In a tendon-driven robot finger this segment spans 32 mm from joint to joint, and at both ends it must roll on a neighbour that has a 4.5 mm rolling radius and 12-tooth, module 0.75 gearing inside its cheeks, 9 mm apart. Two tendon runs pass 3 mm either side of the middle on 7 mm pulleys with 2 mm axles; a 3 mm thick ligament between them ties the axles, 4.5 mm from each joint, and a rubber ring over a 2 mm pin on the back side, 3.5 mm from the joint and 5.4 mm above it, straightens each joint. Each run pulls 60 N, or 80 N at most, the joints bend up to 82°, the next finger leaves about 20 mm of width, and a 17 × 10.5 mm rubber pad goes on the belly. 300 a year.

Gearing, rolling faces and a room for pulleys in one small piece suit laser sintering in PA12, and 300 a year don't justify a mould. It is built on its side, so that the layers run along the rollers' profile and the teeth.

The segment is 16 mm wide and 18.5 mm high. Two cheeks of 3.5 mm flank the 9 mm room. On each, 1.8 mm goes to the teeth and their relief, and 1.7 mm remains as a rolling land without chamfer. Two runs and the elastic press 131 N on 3.4 mm, for 74 MPa; at 80 N a run it is 85 MPa, close to where I expect the nylon to yield.

Belly notches of 46° at each end let two segments fold to 92°. Flat faces above the rollers stop the joint when straight. A web from the roof supports the middle pulleys' axle. All five pin holes are blind, so one side stays closed, and they are reamed.

The part in build123d (millimetres):

```python
"""Long phalanx."""

import functools
from math import acos, cos, degrees, pi, radians, sin, sqrt, tan
from build123d import *

LONG = 32
MEDIUM = 28.5
FINGER_W = 16
BACK_Z = 9.5
BELLY_Z = -9
FINGER_EDGE = 6.5
BELLY_EDGE = 2.5
END_EDGE = 0.8
SEAM = 0.5
STOP_Z = 5
NOTCH_SLOPE = 46
ROLL_MODULE, ROLL_TEETH, TOOTH_RISE, TOOTH_W, TOOTH_SIDE, BACKLASH = 0.75, 12, 0.6, 1.5, 0.3, 0.1  # stub teeth inside the rollers
ROOM_W, FLOOR_Z, ROOF_Z, ROOF_EDGE, GUIDE_WEB = 9, -4.2, 8.3, 2.6, (4.6, 2.7)
PULLEY_STEP = 7.2
PIN_D = 2
PIN_L = 14
PIN_SHIFT = 0.3
BAND_PIN_L = 12
STEM_PIN_L = 6
BAND_PIN = (3.5, 5.4)
ROLL_R = ROLL_MODULE * ROLL_TEETH / 2
UP = (Align.CENTER, Align.CENTER, Align.MIN)


def outline(corners):
    """A face through corners (u, v) or (u, v, radius)."""
    face = Face(Wire.make_polygon([c[:2] for c in corners]))
    if face.normal_at().Z < 0:
        return outline(corners[::-1])
    for u, v, *radius in corners:
        if radius and radius[0]:
            face = face.fillet_2d(radius[0], [face.vertices().sort_by_distance((u, v, 0))[0]])
    return face


def ahead(corners, by):
    return [(x + by, *rest) for x, *rest in corners]


def span(u0, u1, v0, v1, radius=0):
    return [(u0, v0, radius), (u1, v0, radius), (u1, v1, radius), (u0, v1, radius)]


def polar(radius, angle):
    return radius * cos(radians(angle)), radius * sin(radians(angle))


def facing(origin, z_dir, x_dir=None):
    """A place whose z points along z_dir."""
    return Plane(origin, x_dir=x_dir, z_dir=z_dir).location


def gear_face(module, teeth, backlash):
    """Involute teeth of 20 degrees, the first on +x."""
    pitch = module * teeth / 2
    base, root, tip = pitch * cos(radians(20)), pitch - 1.25 * module, pitch + module
    involute = lambda r: tan(acos(base / r)) - acos(base / r)
    half = lambda r: degrees((pi * module / 2 - backlash) / (2 * pitch) + involute(pitch) - involute(max(r, base)))
    radii, edges = [base + (tip - base) * k / 4 for k in range(5)], []
    for middle in (360 * k / teeth for k in range(teeth)):
        rising, falling = ([Vector(polar(r, middle + way * half(r))) for r in (root, *radii)] for way in (-1, 1))
        edges += [Edge.make_line(*rising[:2]), Edge.make_spline(rising[1:]), Edge.make_three_point_arc(rising[-1], polar(tip, middle), falling[-1]),
                  Edge.make_spline(falling[1:]), Edge.make_line(*falling[:2]),
                  Edge.make_three_point_arc(falling[0], polar(root, middle + 180 / teeth), polar(root, middle + 360 / teeth - half(root)))]
    return Face(Wire(edges))


NOTCH_Z = -ROLL_R * tan(radians(NOTCH_SLOPE / 2))
NOTCH_X = (NOTCH_Z - BELLY_Z) * tan(radians(NOTCH_SLOPE))
ROLLER = [(SEAM, BACK_Z, 0), (0, STOP_Z, 0), (0, NOTCH_Z, ROLL_R), (NOTCH_X, BELLY_Z, 0)]
FRONT_ROLLER = [(-x, z, radius) for x, z, radius in ROLLER[::-1]]
MOUTH = [(0, ROOF_Z), (0, BELLY_Z), (NOTCH_X, BELLY_Z), (NOTCH_X, FLOOR_Z)]
FRONT_MOUTH = [(-x, z) for x, z in MOUTH[::-1]]
REAR_PINS, FRONT_PINS = [(ROLL_R, 0), BAND_PIN], [(-ROLL_R, 0), (-BAND_PIN[0], BAND_PIN[1])]


def guide_at(length):
    """The axle amid a phalanx, from the joint ahead. The tendon passes over it and under the rollers' axles, and so keeps its arm at every angle."""
    return -length / 2, sqrt(max(PULLEY_STEP ** 2 - (length / 2 - ROLL_R) ** 2, 1))


def finger_block(side_view, *axles):
    """A length of finger: round back, flat sides and belly. The rollers about its axles bear the tendon's pull, and keep their full width."""
    half = FINGER_W / 2
    section = [(-half, BELLY_Z, BELLY_EDGE), (half, BELLY_Z, BELLY_EDGE), (half, BACK_Z, FINGER_EDGE), (-half, BACK_Z, FINGER_EDGE)]
    with BuildPart() as block:
        extrude(Plane.XZ * outline(side_view), half, both=True)
        chamfer(block.edges().filter_by(Plane.XZ), END_EDGE)
        with Locations(Plane.XZ), Locations(*[(x, 0) for x in axles]):
            Cylinder(ROLL_R, FINGER_W)
        extrude(Plane.YZ * outline(section), 2 * LONG, both=True, mode=Mode.INTERSECT)
    return block.part


def finger_room(side_view):
    """The room for pulleys and elastic, vaulted under the round back."""
    half = ROOM_W / 2
    section = [(-half, 2 * BELLY_Z), (half, 2 * BELLY_Z), (half, ROOF_Z, ROOF_EDGE), (-half, ROOF_Z, ROOF_EDGE)]
    with BuildPart() as room:
        extrude(Plane.XZ * outline(side_view), half, both=True)
        extrude(Plane.YZ * outline(section), 2 * LONG, both=True, mode=Mode.INTERSECT)
    return room.part


@functools.cache
def roller_teeth(way):
    """The grooves inside both cheeks of a roller that faces that way along x, and the teeth in them, which keep it from slipping."""
    step, root = 360 / ROLL_TEETH, ROLL_R - 1.25 * ROLL_MODULE
    angles = (step / 2, -step / 2, -1.5 * step) if way > 0 else (0, -step)
    planes = [Plane((-way * ROLL_R, side * ROOM_W / 2, 0), x_dir=(way, 0, 0), z_dir=(0, -way, 0)) for side in (-1, 1)]
    with BuildSketch() as relief:
        add(outline(span(ROLL_R / 2, 2 * ROLL_R, BELLY_Z, ROLL_R / 2)))
        Circle(root - 0.05, mode=Mode.SUBTRACT)
    with BuildSketch() as sector:
        add(Rot(0, 0, angles[0]) * gear_face(ROLL_MODULE, ROLL_TEETH, BACKLASH))
        Circle(ROLL_R + TOOTH_RISE, mode=Mode.INTERSECT)
        add(outline([(0, 0), polar(2 * ROLL_R, angles[-1] - 0.3 * step), polar(2 * ROLL_R, angles[0] + 0.3 * step)]), mode=Mode.INTERSECT)
    return [[Solid.extrude(plane * sketch.face(), (0, side * width, 0)) for plane, side in zip(planes, (-1, 1))]
            for sketch, width in ((relief, TOOTH_W + TOOTH_SIDE), (sector, TOOTH_W))]


def pin_seat(x, z, side, stem=False):
    """The floor of a blind hole that opens on that side of a digit. The elastics' pins, high in the round back, are shorter than the axles."""
    length = STEM_PIN_L if stem else BAND_PIN_L if z == BAND_PIN[1] else PIN_L
    return facing((x, side * (PIN_SHIFT - length / 2), z), (0, side, 0))


def phalanx_seats(length=MEDIUM, side=-1):
    return [pin_seat(*p, side) for p in (*REAR_PINS, *ahead([guide_at(length), *FRONT_PINS], length))]


def guide_web(x, z):
    """Hangs from the roof between the two guide pulleys, and bears the middle of their axle."""
    half = GUIDE_WEB[0] / 2
    return Plane.XZ * outline([(x - half, z - half, 2), (x + half, z - half, 2), (x + half, ROOF_Z), (x - half, ROOF_Z)])


length = LONG
side = -1

block, guide = finger_block(ROLLER + ahead(FRONT_ROLLER, length), ROLL_R, length - ROLL_R), ahead([guide_at(length)], length)[0]
room, rollers = finger_room(MOUTH + ahead(FRONT_MOUTH, length)), [(0, *roller_teeth(-1)), (length, *roller_teeth(1))]
with BuildPart() as phalanx:
    add(block)
    add(room, mode=Mode.SUBTRACT)
    extrude(guide_web(*guide), GUIDE_WEB[1] / 2, both=True)
    for x, grooves, teeth in rollers:
        with Locations((x, 0)):
            add(grooves, mode=Mode.SUBTRACT)
            add(teeth)
    with Locations(*phalanx_seats(length, side)):
        Cylinder(PIN_D / 2, FINGER_W, align=UP, mode=Mode.SUBTRACT)

result = phalanx.part
```
